The bell-shaped plastic skirt of a restaurant robot has a service opening at the back. It needs a cover that staff can remove with one key and that keeps out splashes.

- Opening, seen from behind: 284 x 262 mm, corner radius 20 mm, lower edge 101 mm above the floor.
- The skirt's outside is round about the upright axis. Its radius is 325 mm at the opening's lower edge, 306 mm at mid height and 281 mm at the top, along a gentle arc.
- Six M4 threaded bosses, at 120 and 344 mm above the floor, straight behind and 19 degrees to either side. Their faces lie 0.9 mm below the skirt's outside.
- A foam gasket, 8 x 3 mm, lies on a ledge 2.8 mm below the skirt's outside. It should be squeezed by about 1 mm.
- It must match the painted skirt. 200 a year.

The cover has to follow a surface curved both ways, so it is vacuum-formed in ABS like a patch of the skirt. It starts as 3.5 mm sheet and ends 2.7 mm thick. The raised tool keeps the inner face to size, and that is the face that meets bosses and gasket.

The outline is routed to 282 x 260 mm, which leaves a 1 mm gap all round for paint and scatter.

The bosses set the depth. With its inner face on them, the cover leaves about 2 mm above the ledge, so the 3 mm gasket is squeezed by about a third and cannot be crushed further. The outside then stands nearly 2 mm proud of the skirt, which I accept for the sake of the seal.

Six 4.5 mm holes, drilled square to the surface, take the screws.

CAD program (FreeCAD, mm):

```python
"""Hatch."""

import math
import FreeCAD as App
import Part
from FreeCAD import Vector

CLEAR = {3: 3.4, 4: 4.5, 5: 5.5, 6: 6.6}  # ISO 273 clearance holes
BOND = 0.1  # adhesive on a shell's inside, which is the face that its tool keeps to size
SKIRT_WALL = 2.7
SKIRT_WIDEST, SKIRT_LEAN = (327, 82), 6.5
SKIRT_KNEE = (237, 540)
HATCH, HATCH_FOOT, HATCH_R, HATCH_GAP = (284, 262), 101, 20, 1
HATCH_Z = (HATCH_FOOT, HATCH_FOOT + HATCH[1])
HATCH_SCREW_ANGLES, HATCH_SCREW_IN = (161, 180, 199), 19
HATCH_LAP = 14
GASKET = (8, 3)
GASKET_SQUEEZE = 1
FLANGE_INSET = SKIRT_WALL + BOND
HATCH_INSET = FLANGE_INSET - GASKET[1] + GASKET_SQUEEZE - SKIRT_WALL

X_AXIS, Z_AXIS = Vector(1, 0, 0), Vector(0, 0, 1)


def sin(degrees):
    return math.sin(math.radians(degrees))


def cos(degrees):
    return math.cos(math.radians(degrees))


def pin(d, place, start, end):
    """A cylinder along a place's z."""
    return Part.makeCylinder(d / 2, end - start, Vector(0, 0, start)).transformed(place.toMatrix())


def skirt_arc():
    """The centre's x and z and the radius of the skirt's arc from its widest point to its knee."""
    dx, dz = SKIRT_KNEE[0] - SKIRT_WIDEST[0], SKIRT_KNEE[1] - SKIRT_WIDEST[1]
    radius = (dx**2 + dz**2) / (-2 * (dx * cos(SKIRT_LEAN) + dz * sin(SKIRT_LEAN)))
    return SKIRT_WIDEST[0] - radius * cos(SKIRT_LEAN), SKIRT_WIDEST[1] - radius * sin(SKIRT_LEAN), radius


def on_skirt(angle, z, inset=0):
    """The place on the bell at an angle from the front and a height; its z points out."""
    center_x, center_z, radius = skirt_arc()
    lean = math.degrees(math.asin((z - center_z) / radius))
    turn = App.Placement(Vector(0, 0, 0), App.Rotation(Z_AXIS, angle))
    tilt = App.Placement(Vector(0, -center_x - radius * cos(lean), z), App.Rotation(X_AXIS, 90 - lean))
    return turn * tilt * App.Placement(Vector(0, 0, -inset), App.Rotation())


def skirt_curve(inset, z):
    """Points on the skirt's half section at an inset, between two heights."""
    center_x, center_z, radius = skirt_arc()
    heights = [z[0] + (z[1] - z[0]) * k / 12 for k in range(13)]
    return [Vector(center_x + math.sqrt((radius - inset) ** 2 - (h - center_z) ** 2), 0, h) for h in heights]


def skirt_strip(outer, inner, z):
    """The section of the skirt between two insets and two heights."""
    outside, inside = skirt_curve(outer, z), skirt_curve(inner, z)
    outer_curve, inner_curve = Part.BSplineCurve(), Part.BSplineCurve()
    outer_curve.interpolate(outside)
    inner_curve.interpolate(inside)
    return Part.Face(Part.Wire([
        outer_curve.toShape(),
        Part.makeLine(outside[-1], inside[-1]),
        inner_curve.toShape(),
        Part.makeLine(inside[0], outside[0]),
    ]))


def swept(section, angle, middle=0):
    """A section of the skirt swept over an angle, about an angle from the front."""
    start = section.rotated(Vector(0, 0, 0), Z_AXIS, middle - 90 - angle / 2)
    return start.revolve(Vector(0, 0, 0), Z_AXIS, angle)


def hatch_block(gap=0):
    """The hatch's opening, extruded to the back."""
    block = Part.makeBox(HATCH[0] - 2 * gap, 400, HATCH[1] - 2 * gap, Vector(-HATCH[0] / 2 + gap, 0, HATCH_Z[0] + gap))
    corners = [e for e in block.Edges if e.BoundBox.YLength > 399]
    return block.makeFillet(HATCH_R - gap, corners)


HATCH_SCREW_Z = (HATCH_Z[0] + HATCH_SCREW_IN, HATCH_Z[1] - HATCH_SCREW_IN)
HATCH_SCREWS = [on_skirt(angle, z, HATCH_INSET) for z in HATCH_SCREW_Z for angle in HATCH_SCREW_ANGLES]


def hatch_layer(inset, thick):
    """A patch of the bell that is larger than the hatch."""
    return swept(skirt_strip(inset, inset + thick, (HATCH_Z[0] - HATCH_LAP - 2, HATCH_Z[1] + HATCH_LAP + 2)), 80, 180)


hatch = hatch_layer(HATCH_INSET, SKIRT_WALL)
hatch = hatch.cut([pin(CLEAR[4], at, -10, 5) for at in HATCH_SCREWS])
hatch = hatch.common(hatch_block(HATCH_GAP))

result = hatch
Part.show(result)
```
